The arm of a desk lamp links two hinges and hides the cord between them.
- The pivots are 320 mm apart. At each end a brass fork is tapped 1/8-27 NPSM (10 mm over the crests, 9.1 mm core) for 5 mm, followed by a 1 mm deep, 10.1 mm counterbore at its mouth. The arm's ends lie 15 mm from the pivots.
- The forks are soft-soldered on.
- A flat cord, 2.7 x 5.4 mm, runs inside. Nylon bushings with a 6 mm bore and a wall of at least 0.6 mm go into the ends.
- Bending: up to 3 N m at the lower end, if someone forces the joint.
- Outside: smooth, matching aged brass.
- 1,000 a year.

Cord and bushing need a bore of 7.2 mm, and the thread sets the outside at 10 mm. That is ordinary lamp pipe, so the arm is cut from stock tube in hard-drawn brass C260, threaded and deburred.

The length is 320 less 15 mm at each end, or 290 mm. The wall is 1.4 mm. The die cuts the pipe's thread to a root of about 8.7 mm, deeper than the fork's core, so 0.75 mm remains under the thread. That root is the weakest place: 3 N m on a section modulus of 34 mm³ gives 88 MPa, low for hard-drawn brass.

Each thread is 5 mm long, so it ends inside the fork's counterbore and only full-diameter pipe is seen. Outside chamfers of 0.5 mm start the threads. A solid rod would be stiffer, but the cord would have to run outside.

CAD program (CadQuery, mm):

```python
"""Arm."""

import cadquery as cq

SPAN = 320
IPS = (10, 0.94, 9.1)  # 1/8 IPS lamp thread is 1/8-27 NPSM: 9.91 to 10.08 over the crests, core of the tapped hole 9.09 to 9.25
EDGE = 0.5
FORK_L = 21
FORK_ROOT = 6
TUBE_D = IPS[0]
TUBE_BORE = 7.2
ARM_START = FORK_L - FORK_ROOT
ARM_L = SPAN - 2 * ARM_START

result = (
    cq.Workplane("XY")
    .circle(TUBE_D / 2)
    .extrude(ARM_L)
    .faces("<Z or >Z")
    .edges()
    .chamfer(EDGE)
    .faces(">Z")
    .workplane()
    .hole(TUBE_BORE)
)
```
